Six bolts join a welding robot's lower arm to its elbow gearbox. Their heads lie in an open pocket of the arm, where spatter and grinding dust would fill the hexagon sockets. This part covers them.

- Seat: a flat milled face, 104 mm across.
- Bolt heads: M10, on a 72 mm circle, in counterbores 18 mm across. They end 0.5 mm below the face.
- One M8 thread, 12 mm deep, at the centre of the face.
- No load; it swings with the arm.
- The depot takes it off to reach the bolts, and may put it back at any angle.
- 400 a year.

The counterbores reach out to 72 + 18 = 90 mm. A disc of 100 mm covers them with 5 mm to spare all round and stays 2 mm inside the milled face.

The heads end below that face, so the cap can be flat. It is 1.9 mm mild steel, laser-cut and powder-coated. There is nothing to bend and no tool to pay for.

One 9 mm hole at the centre takes a single M8 screw. Because the disc is round, with its only hole in the middle, it has no wrong position, and one screw gives access to all six bolts.

The part in build123d (millimetres):

```python
"""J3 cap, drawn in its place on the lower arm.

The origin lies on the shoulder's axis (J2), and z runs up the arm to the elbow's axis (J3).
The milled face is at x = -116 and looks to -x; its centre is at y = 0, z = 760.
"""

from typing import NamedTuple
from build123d import *

ARM_LENGTH = 760  # J2 to J3
CLEARANCE = {3: 3.4, 4: 4.5, 5: 5.5, 6: 6.6, 8: 9, 10: 11, 12: 13.5}
WAYS = {"+X": Vector(1, 0, 0), "-X": Vector(-1, 0, 0), "+Y": Vector(0, 1, 0), "-Y": Vector(0, -1, 0), "+Z": Vector(0, 0, 1), "-Z": Vector(0, 0, -1)}


def plane(way, level):
    return {"X": Plane.YZ.offset(level), "Y": Plane.XZ.offset(-level), "Z": Plane.XY.offset(level)}[way[-1]]


def spot(way, level, at=(0, 0), turn=0):
    """The place on a face whose z looks out of it."""
    face = plane(way, level)
    return Plane(face.from_local_coords(at), face.x_dir, WAYS[way]).location * Rot(0, 0, turn)


def shape(*points):
    """A flat outline through (u, v) or (u, v, corner radius)."""
    area = sum(a[0] * b[1] - b[0] * a[1] for a, b in zip(points, points[1:] + points[:1]))
    face = Face(Wire.make_polygon([p[:2] for p in (points if area > 0 else points[::-1])]))
    for u, v, radius in (p for p in points if len(p) == 3 and p[2]):
        face = face.fillet_2d(radius, [face.vertices().sort_by_distance((u, v, 0))[0]])
    return face


def disc(diameter, at=(0, 0)):
    return Face(Wire.make_circle(diameter / 2, Plane(origin=at)))


class Sheet(NamedTuple):
    """A laser-cut plate that lies on a face; its flanges rise the same way."""

    way: str
    level: float
    thickness: float
    outline: Face
    cutouts: list = []
    flanges: list = []
    radius: float = 0

    def edge(self, flange):
        """The frame of a flange's root: x out of the plate, y up, and its length along z."""
        a, b = (spot(self.way, self.level, p).position for p in (flange.a, flange.b))
        out = WAYS[self.way].cross((b - a).normalized())
        if (plane(self.way, self.level) * self.outline).is_inside((a + b) / 2 + out):
            a, b, out = b, a, -out
        return Plane(a, out, b - a), (b - a).length


def fold(sheet):
    t, r, up = sheet.thickness, sheet.radius, WAYS[sheet.way] * sheet.thickness
    add(Solid.extrude(plane(sheet.way, sheet.level) * sheet.outline, up))
    add([Solid.extrude(plane(sheet.way, sheet.level) * cutout, up) for cutout in sheet.cutouts], mode=Mode.SUBTRACT)
    for flange in sheet.flanges:
        root, length = sheet.edge(flange)
        top = t + r + flange.straight
        add(Solid.extrude(root * shape((-1, 0), (t + r, 0, t + r), (t + r, top), (r, top), (r, t, r), (-1, t)), root.z_dir * length))
        for along, rise, d in flange.holes:
            add(root * Solid.make_cylinder(d / 2, t + 2, Plane((r - 1, t + r + rise, along), z_dir=(1, 0, 0))), mode=Mode.SUBTRACT)


def screw_holes(points, size):
    return [disc(CLEARANCE[size], p) for p in points]


THIN = 1.9
J3_FLOOR = -116
J3_AT = (0, ARM_LENGTH)
J3_CAP = Sheet("-X", J3_FLOOR, THIN, disc(100, J3_AT), screw_holes([J3_AT], 8))

with BuildPart() as cap:
    fold(J3_CAP)

result = cap.part
```
